At the front of an arm's wrist, a stainless spindle of 23.85 mm leaves an anodised aluminium nose and carries the jaw. I need the front bearing. The nose has a seat of 28 mm, 11 mm deep, in a front face 40 mm across with a 1.5 mm chamfer. The back of the jaw's carrier turns 2 mm ahead of that face, and the two must never rub metal on metal.

The spindle turns 180 degrees back and forth at up to about 90 degrees a second. Lifting 10 kg puts some 200 N on this bearing, and a snag about 1 kN. Sea water and sand reach it; the oil seals are further back. It should be cheap to replace. Quantity is 60 a year.

Sea water is the only lubricant here, so I choose acetal against the stainless spindle. It is turned from bar, and a worn one can be pulled out and replaced.

The load is modest. On a 24 mm bore, 10.5 mm long, a 1 kN snag makes 4 MPa and normal lifting under 1 MPa. The body is 10.5 mm long, so it can't bottom in the 11 mm seat before its flange is home.

The flange is 1.75 mm thick, which leaves 0.25 mm to the carrier. If the spindle is pushed back, the carrier meets plastic before it can touch the nose. At 31 mm across, the flange has a 1.5 mm shoulder on the nose and stays inside the chamfer.

The body is 28.08 mm for a press fit. That closes the 24.0 mm bore by about as much, and some 0.07 mm of running clearance remains.

The model, in CadQuery:

```python
"""Nose bush."""

import cadquery as cq

TIGHT = 0.08  # the body over its seat; the carrier, just ahead of the flange, also keeps the bush in
LEAD = 0.5  # lead-in chamfer
SPINDLE_D = 24
NOSE_SEAT_D = 28
NOSE_SEAT_L = 11
NOSE_BUSH_D, NOSE_BUSH_T = 31, 1.75

# z = 0 is under the flange
result = (
    cq.Workplane("XY", origin=(0, 0, -NOSE_BUSH_T))
    .circle(NOSE_BUSH_D / 2)
    .extrude(NOSE_BUSH_T)
    .faces("<Z")
    .edges()
    .chamfer(LEAD)
    .faces(">Z")
    .workplane()
    .circle((NOSE_SEAT_D + TIGHT) / 2)
    .extrude(NOSE_SEAT_L - 0.5)
    .faces(">Z")
    .edges()
    .chamfer(LEAD)
    .faces(">Z")
    .workplane()
    .hole(SPINDLE_D)
    .edges("%CIRCLE")
    .edges(cq.selectors.RadiusNthSelector(0))
    .chamfer(0.3)
)
```
